- Presses a motor's rotor onto its friction track and carries the torque from rotor to shaft, without play.
- Shaft: flange 29 mm across with three M2 threads on radius 8.5, 120 degrees apart; below it a collar of 9.96 mm. The screws come from the rotor's side.
- Rotor: a bonded rubber ring, 24 to 53.5 mm across, inside a rim of 54 mm bore. This part bonds to the rubber.
- Under load, flange and rubber are 1.0 mm apart.
- Force 175 N, to stay within 10 N when that gap changes by 0.1 mm through wear or fitting.
- Torque 0.9 N m, both ways.
- Dry indoor air, long standing under load.
- Make 1,000 a year.

A disc fits in 1.0 mm of height, and a shallow cone has the near-level force that the brief wants. Strip of 0.4 mm with a 1.2 mm cone works at 0.6 mm of travel. There it gives an estimated 175 N, and 170 to 182 N a tenth either way; each batch is load-tested.

The flat land, 24 mm across, is clamped to the flange through three 2.4 mm holes, so torque passes by friction. The rim is 48 mm across, well inside the rotor's. Twelve 5 mm holes, staggered on radii of 17 and 19 mm, soften the cone. The bore of 10.3 mm clears the collar.

The blank is laser-cut from annealed 420 stainless. So shallow a cone would spring back if pressed cold, so it is hardened and tempered in the shut cone tool.

The part in CadQuery (millimetres):

```python
"""Disc spring."""

import math
import cadquery as cq

CLEARANCE = {2: 2.4, 2.5: 2.9, 3: 3.4}
ROTOR_BORE = 10  # H7: the shaft's collar centres it and lets it settle on the friction track
SPRING_D = 48
SPRING_T = 0.4
SPRING_CONE = 1.2
SPRING_LAND_D = 24
SPRING_HOLE, SPRING_HOLES, SPRING_HOLE_RADII = 5, 6, (19, 17)  # two staggered circles
SPRING_BORE = ROTOR_BORE + 0.3
SPRING_THREAD, SPRING_SCREWS, SPRING_SCREW_R = 2, 3, 8.5  # at 0.3 N m each they hold 2.9 N m by friction


def polar(radius, angle):
    return radius * math.cos(math.radians(angle)), radius * math.sin(math.radians(angle))


def circle_of(radius, count, start):
    return [polar(radius, start + 360 * k / count) for k in range(count)]


SPRING_WINDOWS = [p for k, r in enumerate(SPRING_HOLE_RADII) for p in circle_of(r, SPRING_HOLES, k * 180 / SPRING_HOLES)]
SPRING_SCREW_HOLES = circle_of(SPRING_SCREW_R, SPRING_SCREWS, 0)


def section(*points):
    """A half section to revolve about Z, from (diameter, z) corners."""
    return cq.Workplane("XZ").polyline([(d / 2, z) for d, z in points]).close()


spring = (
    section((0, SPRING_CONE), (SPRING_LAND_D, SPRING_CONE), (SPRING_D, 0), (SPRING_D, SPRING_T),
            (SPRING_LAND_D, SPRING_CONE + SPRING_T), (0, SPRING_CONE + SPRING_T))
    .revolve(360, (0, 0, 0), (0, 1, 0))
    .faces(">Z").workplane(origin=(0, 0, 0))
    .hole(SPRING_BORE)
    .pushPoints(SPRING_SCREW_HOLES)
    .hole(CLEARANCE[SPRING_THREAD])
    .pushPoints(SPRING_WINDOWS)
    .hole(SPRING_HOLE)
)

result = spring
```
